- Closes the unused rear socket of a 35 kV connector and holds two metal inserts apart, one live and one earthed.
- Datum: tip of its cone, distances rearward on the bolt axis.
- Cone to interface E: 39.9 mm at the tip, 61.6 mm at the foot, 103.7 mm long. The rubber socket is 2 mm smaller across.
- Behind the foot, a rubber collar of 75 mm bore runs to 123.2 mm. A cap needs its last 8.5 mm.
- A nut and 30 mm washers stand in front; the nut's top is at 20 mm.
- Live insert: 28 mm across, 20 to 68 mm, knurled from 23 to 32 mm to take the tightening torque. It must lock on the nut.
- Earthed hexagon insert: starts at 92.7 mm and sticks out at the back; the plug is turned by it at 40 N m.
- 26 kV between inserts; damp; 10,000 a year.

A soft socket needs a rigid cone to press against, and the inserts must be enclosed without voids. Epoxy gelled under pressure round both does this. The piece is drawn from the mould along its axis, so no flash line runs along the sealing cone.

The cone keeps the interface sizes, with a 2 mm radius at the tip and 3 mm at the foot. Behind it a flange 76.2 mm across and 11 mm thick fills the collar, 1.2 mm tight, and leaves the cap its 8.5 mm.

The front has a recess, 33 mm across at its mouth and 32 mm at the floor, which clears the washers. It is 20.5 mm deep, so the live insert stands 0.5 mm proud of the floor and meets the nut metal to metal; the epoxy is not clamped.

Between the inserts lie 24.7 mm of epoxy, an average of 26/24.7 = 1.1 kV/mm.

The model, in FreeCAD:

```python
"""Insulating plug, its axis along x: the tip of the cone is at x = -4.8, and rearward is -x."""

import math

import FreeCAD as App
import Part
from FreeCAD import Vector

TIP_D, FOOT_D, CONE_L, SHOULDER_D = 39.9, 61.6, 103.7, 76.2  # the foot may be 61.5 to 61.7
CONTACT_PROUD = 1.3
TIP_R, FOOT_R, SHOULDER_R = 2, 3, 1
LUG_WALL = 3.5
PALM_T = 2 * LUG_WALL
THREAD_D = 16
WASHER = (17, 30, 3)
SPRING_WASHER = (16.2, 27.4, 3.5)
NUT = (THREAD_D, 24, 14.8)
PLUG_COLLAR_L, RECESS_D = 11, (33, 32)  # the recess goes over nut and washers
INSERT_D, INSERT_L, INSERT_PROUD, DOME_R = 28, 48, 0.5, 11
WAIST_D, WAIST_AT, WAIST_R = 25, (15, 21, 26, 32), 5
HEX_AF, HEX_OUT, HEX_NECK_D = 23.812, 18, 20  # takes a 24 mm socket
HEX_BURIED, HEX_KEY_L, HEX_DOME_D, HEX_DOME_R = 22, 13, 23, 8
KEY_GROOVE, CAP_GROOVE, HEX_CHAMFER = (-9, -5), (2, 8), 2.5  # one keys the epoxy, one takes the cap's bead
PALM_X = PALM_T / 2
WASHER_X = -PALM_X
SPRING_WASHER_X = WASHER_X - WASHER[2]
NUT_X = SPRING_WASHER_X - SPRING_WASHER[2]
NUT_TOP_X = NUT_X - NUT[2]
PLUG_TIP_X = -PALM_X - CONTACT_PROUD
SOCKET_X = PLUG_TIP_X - CONE_L
PLUG_BACK_X = SOCKET_X - PLUG_COLLAR_L
BACKWARD = App.Rotation(Vector(0, 1, 0), -90)
INSERT_PLACE = App.Placement(Vector(NUT_TOP_X, 0, 0), BACKWARD)
HEX_PLACE = App.Placement(Vector(PLUG_BACK_X, 0, 0), BACKWARD)


def outline(*corners):
    """A face in the xz plane through corners (x, z), or (x, z, radius) where they are rounded; the first is sharp."""
    points = [Vector(corner[0], 0, corner[1]) for corner in corners]
    edges = []
    last = points[0]
    for i in range(1, len(corners)):
        start = end = point = points[i]
        arc = None
        if len(corners[i]) == 3:
            radius = corners[i][2]
            before = (points[i - 1] - point).normalize()
            after = (points[(i + 1) % len(points)] - point).normalize()
            half = before.getAngle(after) / 2
            start = point + before * (radius / math.tan(half))
            end = point + after * (radius / math.tan(half))
            middle = point + (before + after).normalize() * (radius / math.sin(half) - radius)
            arc = Part.Arc(start, middle, end).toShape()
        edges.append(Part.LineSegment(last, start).toShape())
        if arc:
            edges.append(arc)
        last = end
    edges.append(Part.LineSegment(last, points[0]).toShape())
    return Part.Face(Part.Wire(edges))


def turned(face, axis):
    """The solid that a face sweeps in a full turn about an axis through the origin."""
    return Part.makeSolid(face.revolve(Vector(0, 0, 0), axis, 360))


def insert_corners():
    """The threaded insert from its dome to its face: rounded, since it is live, and waisted to key the epoxy. Its knurl is not drawn."""
    r, waist = INSERT_D / 2, WAIST_D / 2
    bends = [(radius, z, WAIST_R) for radius, z in zip((r, waist, waist, r), reversed(WAIST_AT))]
    return [(0, INSERT_L), (r, INSERT_L, DOME_R), *bends, (r, 0)]


def insert_form():
    return turned(outline(*insert_corners(), (0, 0)), Vector(0, 0, 1))


def make_hex_insert():
    dome, corner = HEX_DOME_D / 2, HEX_DOME_D / 2 + HEX_CHAMFER
    hex_insert = turned(outline((0, -HEX_BURIED), (dome, -HEX_BURIED, HEX_DOME_R), (dome, -HEX_KEY_L), (corner, HEX_CHAMFER - HEX_KEY_L),
                                (corner, HEX_OUT - HEX_CHAMFER), (dome, HEX_OUT), (0, HEX_OUT)), Vector(0, 0, 1))
    hex_r = HEX_AF / 2 / math.cos(math.radians(30))
    points = [Vector(hex_r * math.cos(math.radians(a)), hex_r * math.sin(math.radians(a)), -HEX_BURIED)
              for a in range(0, 360, 60)]
    hexagon = Part.Face(Part.makePolygon(points + points[:1]))
    hex_insert = hex_insert.common(hexagon.extrude(Vector(0, 0, 2 * HEX_BURIED)))
    for start, end in (KEY_GROOVE, CAP_GROOVE):
        base = Vector(0, 0, start)
        ring = Part.makeCylinder(HEX_AF, end - start, base).cut(Part.makeCylinder(HEX_NECK_D / 2, end - start, base))
        hex_insert = hex_insert.cut(ring)
    return hex_insert


floor = NUT_TOP_X - INSERT_PROUD
plug = turned(outline((floor, 0), (floor, RECESS_D[1] / 2, 1), (PLUG_TIP_X, RECESS_D[0] / 2), (PLUG_TIP_X, TIP_D / 2, TIP_R),
                      (SOCKET_X, FOOT_D / 2, FOOT_R), (SOCKET_X, SHOULDER_D / 2, SHOULDER_R),
                      (PLUG_BACK_X, SHOULDER_D / 2, SHOULDER_R), (PLUG_BACK_X, 0)), Vector(1, 0, 0))
plug = plug.cut(insert_form().transformed(INSERT_PLACE.toMatrix()))
plug = plug.cut(make_hex_insert().transformed(HEX_PLACE.toMatrix()))

result = plug
Part.show(result)
```
